The left half of a chamber that squeezes and cools the arc of a 17 kV, 600 A load switch, as a blade 6.35 mm thick with a tip radius of 220 mm swings forward through it. Measured from the shaft axis and the blade's mid-plane, it hangs under a contact pad 245.7 mm up by an M6 bolt 83 mm ahead and 21.5 mm to the left; it surrounds an arcing finger that stands 48 to 66 mm ahead, 7.4 mm off the plane and down to 197 mm up, clears that finger's foot, which turns outward with its underside 241.5 mm up and runs back over the chamber's rear from 12.5 mm off the plane outward, and holds half of a rubber wiper, 27 mm wide and 1 mm thick, curved to 104 mm radius about a point 136 mm ahead and 232 mm up. Hot gas must leave upward, in front of the pad's end 96 mm ahead; the two halves are glued together round the wiper, the chamber must be centred on its blade at assembly, and 3,600 left halves are needed a year.

The arc is cooled best when it is pressed between walls that give off gas. Melamine does that, and at 3,600 a year its compression mould pays.

The inner face lies 4.75 mm from the mid-plane, 1.6 mm off the blade. Toward the round edge the hollow widens to 9.5 mm, so that the wiper's lips can bend aside. A groove there holds the wiper, which shuts the chamber behind the blade and sends the gas upward. In that outlet, four half splitters 3 mm thick cool it; they end 6 mm outside the blade's tip circle.

The wall is 4 mm thick, with three outer ribs 7 mm high against the gas pressure. A pocket clears the arcing finger's outer face by 1 mm, its edges by 0.7 mm and the bend of its foot by 0.4 mm, and the wall bulges round it to keep its thickness.

A flange 5 mm thick takes the M6 bolt in an open slot, which gives 1 mm of setting to centre the chamber. The walls have 2° of draft to leave the mould, and the flange 0.6°. The top has none, so that it lies flat under the pad; the mould must be polished there along its pull.

The part in FreeCAD (millimetres):

```python
"""Left arc cheek."""

import math
import FreeCAD as App
import Part
from FreeCAD import Vector

THIN = 1.9
BAR = 6.35
UPPER_Z = 1062
INSULATOR_H = 190
SHAFT_Z = 620
BLADE_R = 220
CONTACT_W, CONTACT_TOP = 62, UPPER_Z - INSULATOR_H
CONTACT_Z = CONTACT_TOP - BAR
FINGER_T = 2.28
FINGER_BOLT_X = 21.5
ARC_FINGER_T = THIN
ARC_FINGER_Y = (48, 66)
ARC_FINGER_FOOT = (12.5, -10)
ARC_FINGER_SECTION = [(BAR / 2, 46), (BAR / 2, 36), (5.5, 22), (5.5, 0), (CONTACT_W / 2, 0)]  # off the mid-plane, and down from the top of its foot, which lies FINGER_T below the pad
CHUTE_AT, CHUTE_R, CHUTE_W, CHUTE_GAP = (-136, 232), 104, 9.5, 6  # from the switch shaft; the gap is that to the blade's tip
CHUTE_Z = SHAFT_Z + CHUTE_AT[1]
CHUTE_VENT, CHUTE_ROOF, CHUTE_SPAN, SPLITTERS = (-24, 40), 6, 122, 4  # the span in degrees
CHEEK_T, CHEEK_DRAFT, CHEEK_MOUTH, CHEEK_RIB, CHEEK_RIB_Y = 4, 2, (9.5, 8, 14), (3, 7), (-14, 10, 34)
CHEEK_FLANGE, FLANGE_DRAFT, CHEEK_BOLT_Y, CHEEK_SETTING, FINGER_ROOM = (25, 5), 0.6, 53, 1, 1
WIPER_T = 1
WIPER_W = 27
CLEARANCE = {4: 4.5, 6: 6.6, 8: 9, 10: 11, 12: 14, 16: 17.5}  # holes for bolts


def polar(radius, angle, about=(0, 0)):
    return (about[0] + radius * math.cos(math.radians(angle)), about[1] + radius * math.sin(math.radians(angle)))


def outline(corners, x, inset=0):
    """A wire at x through corners (y, z), or (y, z, radius) where they are rounded, moved inward by the inset.
    The corners run counterclockwise."""
    spans = []
    for before, here, after in zip(corners[-1:] + corners[:-1], corners, corners[1:] + corners[:1]):
        a, b, c = [Vector(x, p[0], p[1]) for p in (before, here, after)]
        into, out = (b - a).normalize(), (c - b).normalize()
        inward = Vector(1, 0, 0).cross(into + out) * (1 / (1 + into.dot(out)))
        corner = b + inward * inset
        if len(here) == 3:
            radius = here[2] - inset
            reach = radius * math.tan(into.getAngle(out) / 2)
            middle = corner + inward * (radius - radius / inward.Length)
            spans.append((corner - into * reach, middle, corner + out * reach))
        else:
            spans.append((corner, None, corner))
    edges = []
    for (start, middle, end), following in zip(spans, spans[1:] + spans[:1]):
        if middle is not None:
            edges.append(Part.Arc(start, middle, end).toShape())
        edges.append(Part.LineSegment(end, following[0]).toShape())
    return Part.Wire(edges)


def rect(u0, u1, v0, v1, radius=0):
    corners = [(u0, v0), (u1, v0), (u1, v1), (u0, v1)]
    return [(u, v, radius) for u, v in corners] if radius else corners


def slot(width, y, low, high, x):
    """A wire at x round an upright band with a round lower end."""
    r = width / 2
    left, right = Vector(x, y - r, low), Vector(x, y + r, low)
    upper_right, upper_left = Vector(x, y + r, high), Vector(x, y - r, high)
    return Part.Wire([
        Part.Arc(left, Vector(x, y, low - r), right).toShape(),
        Part.LineSegment(right, upper_right).toShape(),
        Part.LineSegment(upper_right, upper_left).toShape(),
        Part.LineSegment(upper_left, left).toShape(),
    ])


def turned(*profile):
    """Revolves a profile of (radius, length) about the x axis."""
    points = [Vector(length, radius, 0) for radius, length in profile]
    face = Part.Face(Part.makePolygon(points + points[:1]))
    return face.revolve(Vector(0, 0, 0), Vector(1, 0, 0), 360)


def drafted(corners, start, end, draft=CHEEK_DRAFT):
    """Extrudes an outline along x, narrowing from its start."""
    inset = abs(end - start) * math.tan(math.radians(draft))
    return Part.makeLoft([outline(corners, start), outline(corners, end, inset)], True, True)


def drafted_slot(width, y, low, high, start, end):
    """Extrudes an upright band along x, narrowing from its start."""
    inset = abs(end - start) * math.tan(math.radians(CHEEK_DRAFT))
    return Part.makeLoft([slot(width, y, low, high, start), slot(width - 2 * inset, y, low, high, end)], True, True)


def chute_front(wall=0):
    """The corners of the chamber's front, from the top down, or of a line so far outside it."""
    corners = [(CHUTE_VENT[0], CHUTE_R), (CHUTE_VENT[0], CHUTE_ROOF), *[polar(CHUTE_R + s * CHEEK_MOUTH[2], -CHUTE_SPAN) for s in (-1, 1)]]
    return [(y - wall, z) for y, z in corners] + [(0, -2 * CHUTE_R), (2 * CHUTE_R, 0)]


def finger_pocket(wall=0):
    """From, to, bottom and depth of the room for an arcing finger, or of a boss with this wall round it."""
    room, (near, far) = FINGER_ROOM + wall, ARC_FINGER_Y
    return -CHUTE_AT[0] - far - room, -CHUTE_AT[0] - near + room, CONTACT_Z - CHUTE_Z - FINGER_T - ARC_FINGER_SECTION[0][1] - room, ARC_FINGER_SECTION[2][0] + ARC_FINGER_T + room


def arc_chamber():
    """The hollow of one cheek. It widens along the round edge, where the wiper's lip bends aside."""
    face, top, rib, (mouth, land, lead), (near, far, low, deep) = CHUTE_W / 2, CONTACT_Z - CHUTE_Z, CHEEK_RIB[0], CHEEK_MOUTH, finger_pocket()
    groove = [(CHUTE_R - 0.15, mouth), (CHUTE_R, WIPER_W / 2), (CHUTE_R + WIPER_T, WIPER_W / 2), (CHUTE_R + WIPER_T + 0.15, mouth)]
    pitch = (CHUTE_VENT[1] - CHUTE_VENT[0] + rib) / (SPLITTERS + 1)
    chamber = turned((0, 0), (0, face), (CHUTE_R - lead, face), (CHUTE_R - land, mouth), *groove, (CHUTE_R + land, mouth), (CHUTE_R + land + 1, 0))
    front = chute_front() + [(2 * CHUTE_R, CHUTE_ROOF), (CHUTE_VENT[1], CHUTE_ROOF), (CHUTE_VENT[1], CHUTE_R)]
    chamber = chamber.common(drafted(front, 0, WIPER_W / 2 + 1))
    chamber = chamber.fuse(drafted(rect(near, far, low, 2 * top, FINGER_ROOM), 0, deep)).removeSplitter()
    for k in range(1, SPLITTERS + 1):
        y = CHUTE_VENT[0] - rib / 2 + k * pitch
        tip = math.sqrt((BLADE_R + CHUTE_GAP + rib / 2) ** 2 - (CHUTE_AT[0] + y) ** 2) - CHUTE_AT[1]
        chamber = chamber.cut(drafted_slot(rib, y, tip, 2 * top, face, -1))
    return chamber


def make_arc_cheek():
    """Half an arc compressor. The blade draws the arc 130 long between faces that give off gas, while the wiper shuts the chamber
    behind and below. The gas blows across the arc, cools between the splitters, and leaves upward.
    Drawn as the right half, and mirrored at the end. The origin is the centre of the round edge in the blade's mid-plane, 136 ahead
    of the shaft axis and 232 above it; -y points ahead."""
    back, high, rim, top = CHUTE_W / 2 + CHEEK_T, WIPER_W / 2 + CHEEK_RIB[0], CHUTE_R + WIPER_T + CHEEK_RIB[0], CONTACT_Z - CHUTE_Z
    (_, land, lead), (*boss, proud), (near, far, _, deep), (width, thick), (rib, tall) = CHEEK_MOUTH, finger_pocket(CHEEK_T), finger_pocket(), CHEEK_FLANGE, CHEEK_RIB
    foot, bolt = top - FINGER_T - ARC_FINGER_T - FINGER_ROOM, (FINGER_BOLT_X - CHEEK_SETTING, CHEEK_BOLT_Y)

    cheek = turned((0, 0), (0, back), (CHUTE_R - lead - CHEEK_T, back), (CHUTE_R - land, high), (rim, high), (rim + 0.6, 0))
    cheek = cheek.fuse(drafted(rect(*boss, 2 * top, CHEEK_T), 0, proud))
    for y in CHEEK_RIB_Y:
        cheek = cheek.fuse(drafted_slot(rib, y, land / 2 - math.sqrt(CHUTE_R**2 - y**2), 2 * top, back, back + tall))
    cheek = cheek.removeSplitter()
    cheek = cheek.common(drafted(chute_front(CHEEK_T) + [(2 * CHUTE_R, CHUTE_R)], 0, high + 1))
    flange = rect(CHEEK_BOLT_Y - width / 2, CHEEK_BOLT_Y + width / 2, top - thick - 0.06, 2 * top)
    cheek = cheek.fuse(drafted(flange, back, CONTACT_W / 2, FLANGE_DRAFT)).removeSplitter()
    cheek = cheek.cut(Part.makeBox(CONTACT_W, 6 * CHUTE_R, 2 * CHUTE_R, Vector(-10, -3 * CHUTE_R, top)))

    # the bolt's slot, open at the flange's edge and a little wider there
    r = CLEARANCE[6] / 2
    sides = [polar(r, s * (90 + CHEEK_DRAFT), bolt) for s in (1, -1)]
    ends = [polar(width, s * CHEEK_DRAFT, side) for s, side in zip((1, -1), sides)]
    a, b, c, d, e = [Vector(x, y, CHUTE_ROOF) for x, y in (sides[0], (bolt[0] - r, bolt[1]), sides[1], ends[1], ends[0])]
    bolt_slot = Part.Wire([Part.Arc(a, b, c).toShape()] + [Part.LineSegment(p, q).toShape() for p, q in ((c, d), (d, e), (e, a))])
    cheek = cheek.cut(Part.Face(bolt_slot).extrude(Vector(0, 0, top - CHUTE_ROOF)))

    for end, depth in ((far + 0.2, deep - 1), (2 * rim, ARC_FINGER_FOOT[0] - FINGER_ROOM)):  # room for the arcing finger's foot and tail
        cheek = cheek.cut(drafted(rect(near - 0.2, end, foot, 2 * top), high + 1, depth))
    return cheek.cut(arc_chamber()).removeSplitter()


result = make_arc_cheek().mirror(Vector(0, 0, 0), Vector(1, 0, 0))
Part.show(result)
```
